- Purpose: seals a fan filter unit to the ceiling sheet under it, so that filtered air leaves only through the ceiling's slots.
- Datum: the middle of the unit.
- Unit above: 24 kg. Its underside is 650 x 915 mm with its flanges, round an opening of 570 x 875 mm. The flanges have six 5.5 mm holes, at 315 mm to either side and at -380, 0 and 380 mm along.
- Ceiling below: 2 mm sheet, welded to a frame and so not truly flat. Its slots lie within the unit's opening.
- The unit is to sit 3.5 mm above the ceiling.
- Conditions: clean, dry air at 20 to 25 °C. The joint is opened when the filter is changed, every few years.
- 20 a year.

A soft layer has to make a tight joint between a light case and a welded sheet that isn't flat. Closed-cell foam yields to the unevenness and lets no air through its own body.

The sheet is 5 mm thick and is squeezed to the 3.5 mm asked for. That is 30%, so 1.5 mm of travel is there to fill hollows. The unit's weight alone presses with only 235 N / 96,000 mm² = 2.45 kPa; the screws through its flanges do the rest.

The outline follows the unit's underside, 650 x 915 mm outside and 570 x 875 mm inside. This gives bands 40 mm wide under the flanged sides and 20 mm at the ends. The six screw holes are in the wide bands, with 27 mm of foam between them and the opening.

Cut in one piece, the frame has no joints to leak. A laser cuts it from sheet, so 20 a year need no die.

The part in CadQuery (millimetres):

```python
"""Fan gasket."""

import cadquery as cq


def grid(xs, ys):
    return [(x, y) for x in xs for y in ys]


CLEAR = {3: 3.4, 4: 4.5, 5: 5.5, 6: 6.6}
FAN = (610, 915, 240)
FAN_GASKET = 5
FAN_SCREWS = grid((-315, 315), (-380, 0, 380))


def fan_gasket(size, screws):
    w, d, _ = size
    opening = (
        cq.Workplane("XY")
        .rect(w - 40, d - 40)
        .extrude(FAN_GASKET)
        .edges("|Z")
        .fillet(5)
    )
    holes = (
        cq.Workplane("XY")
        .pushPoints(screws)
        .circle(CLEAR[5] / 2)
        .extrude(FAN_GASKET)
    )
    return (
        cq.Workplane("XY")
        .rect(w + 40, d)
        .extrude(FAN_GASKET)
        .cut(opening)
        .cut(holes)
    )


result = fan_gasket(FAN, FAN_SCREWS)
```
